At the stern of an underwater drone, this piece joins two thruster pods and the hull to the dry housing. Datum: centre of the housing's end face, x aft, y starboard, z up, in mm.

- Housing: flat face at x 0, with M5 threads 8 deep at (y ±18, z -27.5), reached from aft.
- Pod arms: flat undersides at z -22.5, each held from above by two M5 x 12, at x 31, y ±26.5 and ±38.
- Hull: two 3.5 mm screws from above at (34, ±11.5), into bosses whose tops lie at z -32.5. They locate the housing in the hull. The hull's wall closes in toward the stern, to about y ±41 at x 44.
- Load: 250 N down on either pod, at x 2, y ±149.
- Sea water; 1,000 needed a year.

The hull's bosses and the pods' arms lie on two levels 10 mm apart, and the housing meets one edge, so a flat plate does the job: 6061-T6, laser-cut, with the edge at the housing faced square, then drilled, tapped and anodised against sea water. The stainless screws go in with barrier paste.

It is 10 mm thick. The M5 screws to the housing run through it edge-on in 5.3 mm holes, and that leaves 2.35 mm of metal above and below. The same thickness gives the pods' bolts a full thread. It is 44 mm long, so a 50 mm screw enters the housing by 6 mm.

A load on one pod twists the plate with 250 x 149 = 37 N m. The two long screws, 36 mm apart, take that as about 1.0 kN each across the joint, helped by friction.

At 86 mm the plate reaches 5 mm beyond the outer bolts' centres. The hull's screws pass 3.9 mm holes, close enough to locate, and these miss the long holes by 1.9 mm. The two aft corners are cut off to clear the hull's wall.

The model, in CadQuery:

```python
"""Rear cradle. The origin is the drone's: the brief's datum lies at (146, 0, 70). A cradle at the bow shares this code, with end = -1."""

import cadquery as cq

SIDES = (-1, 1)
SCREW_HOLE = 3.9
POD_X = 148
POD_Z = 83
POD_SPLIT = -33  # the pods' seam, measured from POD_Z
BRACKET_LEG = 18.2
BRACKET_WIDTH = 21.6
BRACKET_UNDER = POD_SPLIT - 2.5
BRACKET_MIDDLE = BRACKET_LEG + BRACKET_WIDTH / 2
BRACKET_BOLTS = (26.5, 38)
CRADLE_T, CRADLE_Z, CRADLE_END, CRADLE_WIDTH, CRADLE_CORNER = 10, POD_Z + BRACKET_UNDER, 190, 86, (11, 8.5)
CRADLE_BOLTS, CRADLE_BOLT_Z, CRADLE_HOLE = (-18, 18), CRADLE_Z - CRADLE_T / 2, 5.3
CRADLE_FOOT = {-1: (161, 34), 1: (180, 11.5)}
FOOT_HOLE = {-1: 6, 1: SCREW_HOLE}
TUBE_L = 284
CAP_FLANGE = 4
CAP_X = TUBE_L / 2 + CAP_FLANGE
BEZEL_SCREWS = [(side * 5.5, 41) for side in SIDES]
BEZEL_TAP = 9


def cradle_outline():
    """Half a cradle, from the cap outward. Both cradles are drawn as at the stern."""
    half, (along, across) = CRADLE_WIDTH / 2, CRADLE_CORNER
    return [(CAP_X, half), (CRADLE_END - along, half), (CRADLE_END, half - across)]


def bracket_bolts():
    """Tapped M5 in a cradle."""
    return [(POD_X + BRACKET_MIDDLE, side * y) for side in SIDES for y in BRACKET_BOLTS]


end = 1

edge, (x, y) = cradle_outline(), CRADLE_FOOT[end]
plate = (
    cq.Workplane("XY", origin=(0, 0, CRADLE_Z))
    .polyline([(px, -py) for px, py in edge] + edge[::-1])
    .close()
    .pushPoints(bracket_bolts())
    .circle(5 / 2)
    .pushPoints([(x, -y), (x, y)])
    .circle(FOOT_HOLE[end] / 2)
    .extrude(-CRADLE_T)
)
plate = plate.cut(
    cq.Workplane("YZ", origin=(CAP_X, 0, CRADLE_BOLT_Z))
    .pushPoints([(y, 0) for y in CRADLE_BOLTS])
    .circle(CRADLE_HOLE / 2)
    .extrude(CRADLE_END - CAP_X)
)
if end < 0:  # tapped M3 for the bezel
    plate = plate.cut(
        cq.Workplane("YZ", origin=(CRADLE_END, 0, 0))
        .pushPoints(BEZEL_SCREWS)
        .circle(3 / 2)
        .extrude(-BEZEL_TAP)
    )

result = plate
```
